- Main spar of one half of a small aircraft's wing. The half is 985 mm long from its root, and six spars are needed a year.
- Datum: x outward from the root, y forward, z up from the wing's flat underside.
- Skins: 0.4 mm plywood, 129 mm wide, glued above and below. Their inner faces are at z 0.4 and, at the thickest part of the section, z 18.6. The section is level on top from y 13 to y 23.
- A 3 mm metal brace from the other half runs alongside as far as x 259, between y 18 and y 21.
- Foam cores and ribs butt against both sides. Beyond the spar, foam may fill the whole section.
- Load at 3 g: 98 N of lift for each metre of span.
- Glued in for life. Low mass matters.

Just outside the brace, at x 262, the lift outboard gives 98 x 0.723² / 2 = 26 N m and 71 N of shear. The skins are far from the middle and carry most of the bending. The spar's work is to keep them apart, take the shear and accept the brace's load through glue.

Spruce suits that: light, straight-grained and easy to glue. I saw a strip 5 x 18.2 mm. Shear is then about 1.2 MPa at its peak. Alone it would see over 90 MPa in bending, too much for spruce, so the glue to the skins is part of the structure.

It stands from y 13 to 18, where the section is level on top. A plain rectangular strip meets both skins there, with no bevel, and the brace lies flat on its front face.

I end it at x 525. The moment has fallen to 10 N m there, which the skins carry at roughly 15 MPa over the foam.

The model, in build123d:

```python
"""Wing spar."""

from collections import namedtuple
from math import sqrt
from build123d import *

VENEER = 0.4
Foil = namedtuple("Foil", "nose nose_joint crest_front crest_back thick front_r back_r")
WING_FOIL = Foil(71, 62, 23, 13, 19, 110, 310)
SPAR, SPAR_L = (13, 18), 525


def foil_top(foil, y, under=0):
    """Height of the upper skin at y, or of a line so far under it."""
    radius, past = (foil.front_r, y - foil.crest_front) if y > foil.crest_front else (foil.back_r, max(foil.crest_back - y, 0))
    return foil.thick - radius + sqrt((radius - under) ** 2 - past ** 2)


def foil_band(foil, y0, y1, under=VENEER, floor=VENEER):
    """The section between y0 and y1, from the floor up to the skin."""
    marks = [y0, *(y for y in (foil.crest_back, foil.crest_front) if y0 < y < y1), y1]
    top = lambda y: (y, foil_top(foil, y, under))
    with BuildSketch() as band:
        with BuildLine():
            Polyline(top(y1), (y1, floor), (y0, floor), top(y0))
            for a, b in zip(marks, marks[1:]):
                if foil.crest_back <= a and b <= foil.crest_front:
                    Line(top(a), top(b))
                else:
                    ThreePointArc(top(a), top((a + b) / 2), top(b))
        make_face()
    return band.sketch


section = foil_band(WING_FOIL, *SPAR)
x0 = 0
x1 = SPAR_L

with BuildPart() as part:
    with BuildSketch(Plane.YZ.offset(x0)):
        add(section)
    extrude(amount=x1 - x0, dir=(1, 0, 0))

result = part.part
```
